The hollow ABS brush roller of a floor cleaner is driven at one end. The other end needs a plug that carries its bearing pin. All lengths are from the end face of the roller's core.

- The core's bore is 11.8 mm at the mouth and narrows inward by 0.6 degrees a side.
- Rubber flaps lie in open-ended grooves whose ridges reach radius 12.5 mm; they must not creep out.
- The pin is stainless, 3 × 16 mm, with a knurled end. It must stand out 8 mm.
- It runs in a bush from 1.8 to 5.8 mm outside the core, in a cap that starts at 1.8 mm.
- A jam loads the bush with 10 N.
- The roller is rinsed under the tap.
- One per machine: 20,000 a year.

The same ABS as the core lets the two be welded, and a weld isn't loosened by rinsing. The plug is injection moulded.

Its spigot is 8 mm long and 11.84 mm thick at the mouth, tapered like the bore, so it centres itself. The flange is 25 mm across and closes the grooves up to the top of their ridges, which keeps the flaps in. At 1.5 mm thick it leaves 0.3 mm to the cap.

The hole for the pin is 2.96 mm and runs through all 9.5 mm, ample for 10 N acting 3.8 mm outside the core. A ring-shaped recess 8 mm deep splits the spigot into a hub and a 1.3 mm skin. If it were only 5 mm deep, the last 3 mm of spigot and the flange would form a solid ring 4.5 mm deep and 4.4 mm wide, which would sink. So only the 1.5 mm flange closes it; that still carries the pin, as 10 N bends it by less than 5 MPa.

The model, in OpenSCAD:

```openscad
// Idle plug.

$fn = 96;

DRAFT = 0.6;
CORE_BORE = 11.8;
PLUG_D = 25;

FLANGE = 1.5;
DEPTH = 8;
eps = 0.01;

// The moulded hole that grips a steel pin.
function pressed_hole(pin) = pin - 0.04;

// A flanged plug for an end of the core, which lies below z = 0.
module roller_plug() {
    spigot_r = (CORE_BORE + 0.04) / 2;

    cylinder(d = PLUG_D, h = FLANGE);
    translate([0, 0, -DEPTH])
        cylinder(r1 = spigot_r - DEPTH * tan(DRAFT), r2 = spigot_r, h = DEPTH);
}

// A round groove, open at the plug's end; it narrows toward the flange by the draft.
module ring_pocket(outer_d, inner_d) {
    taper = DEPTH * tan(DRAFT);

    rotate_extrude()
        polygon([
            [inner_d / 2, -DEPTH - eps],
            [outer_d / 2, -DEPTH - eps],
            [outer_d / 2, -DEPTH],
            [outer_d / 2 - taper, 0],
            [inner_d / 2 + taper, 0],
            [inner_d / 2, -DEPTH]
        ]);
}

difference() {
    roller_plug();
    ring_pocket(CORE_BORE - 2.6, 6.4);  // right up to the flange, so that no thick ring is left to sink
    translate([0, 0, -DEPTH - eps])
        cylinder(d = pressed_hole(3), h = DEPTH + FLANGE + 2 * eps);
}
```
